Design the spring that closes a small flap behind a key slot. Measure from the flap's hinge axis, a 1 mm pin.

Closed, the flap stands upright with its inner face 0.55 in front of the axis. The key swings it inward by up to 90°. Its two hinge knuckles leave 5.4 mm of pin free between them. Over that width the flap is cut away up to 0.75 above the axis. The plate that it shuts against lies 0.85 in front of the axis, and the pin's slot lets the pin move 0.075 back. The chamber's floor lies 1.0 below the axis and runs 5 mm back from it, and the spring can push against that floor.

The flap should be held shut with at least 0.2 N, applied 2 to 3 mm above the axis, and the key should hardly feel it. The place is wet and salty, from -40 to +80 °C. 50,000 a year.

A torsion coil on the pin needs no room of its own. At 1.7 mm across, it reaches through the flap's cut-out as far as the plate, and the flap's push on its leg keeps it back from there. It is wound from 0.3 mm stainless spring wire, type 301, for the salt.

The coil has 12.3 turns at 0.35 pitch, so it is 4.6 mm long and fits between the knuckles. Its bore is 1.1 mm. The shut flap winds the coil tighter by 40°, and opening the flap adds 90°, but with so many turns the bore shrinks by only 1.4 x 0.36 / 12.3 = 0.04 mm and stays free of the pin.

The rate is 185,000 x 0.3⁴ / (64 x 1.4 x 12.3) = 1.36 N mm/rad. Wound up by 40° when closed, it gives 0.95 N mm, or 0.3 N at 2.8 mm from the axis. With the flap shut, the coil's bend is 12 x 360 + 132.5°, and a spring made to that shape would not hold the flap at all. So it is wound with 40° less, 12 x 360 + 92.5°, and the program draws it that way.

One leg is straight, 3.5 mm long, and lies along the chamber's floor. The other is cranked by 60°, so that its end leans on the back of the flap.

The part in FreeCAD (millimetres):

```python
"""Shutter spring, drawn as it is wound. The shut flap turns its cranked leg back by 40°.

The hinge axis runs along X at y = 1.25, z = -2.7; Y runs inward and Z up.
The coil is drawn 0.08 behind the axis, within the play of the pin and the bore.
"""

import FreeCAD as App
import Part
from FreeCAD import Vector

SHUTTER_SPRING = 0.3, Vector(2.15, 4.8, -3.55), Vector(0, -23, 1), Vector(0, 1, 23), [
    ("FEED", 3.5), ("BEND", 12 * 360 + 92.5, 0.7, 0.35), ("FEED", 0.4), ("TURN", 180), ("BEND", 60, 0.7, 0), ("FEED", 1.4)]


def frame(x=0, y=0, z=0, axis=Vector(0, 0, 1), angle=0):
    """Placement at x, y, z, turned about the axis."""
    return App.Placement(Vector(x, y, z), App.Rotation(axis, angle))


def make_wire(d, start, heading, toward, moves):
    """Wire that is fed, turned and bent, move by move."""
    # The frame travels with the wire's end: x ahead, y inward, z along the bend axis
    axis = heading.cross(toward)
    at, path = App.Placement(start, App.Rotation(heading, toward, axis, "XYZ")), []
    for move, amount, *bend in moves:
        if move == "FEED":
            line = Part.makeLine(Vector(0, 0, 0), Vector(amount, 0, 0))
            line.Placement = at
            path.append(line)
            at = at * frame(x=amount)
        elif move == "TURN":
            at = at * frame(axis=Vector(1, 0, 0), angle=amount)
        else:
            (r, pitch), count = bend, int(amount // 180) + 1
            angle, rise = amount / count, pitch * amount / count / 360
            center = at * frame(y=r)
            for k in range(count):
                if pitch:
                    arc = Part.makeHelix(pitch, rise, r).Edges[0]
                else:
                    arc = Part.makeCircle(r, Vector(0, 0, 0), Vector(0, 0, 1), 0, angle)
                arc.Placement = center * frame(z=k * rise, angle=k * angle - 90)
                path.append(arc)
            at = center * frame(z=count * rise, angle=amount) * frame(y=-r)
    profile = Part.Wire([Part.makeCircle(d / 2, start, heading)])
    return Part.Wire(path).makePipeShell([profile], True, False, 0)


result = make_wire(*SHUTTER_SPRING)
Part.show(result)
```
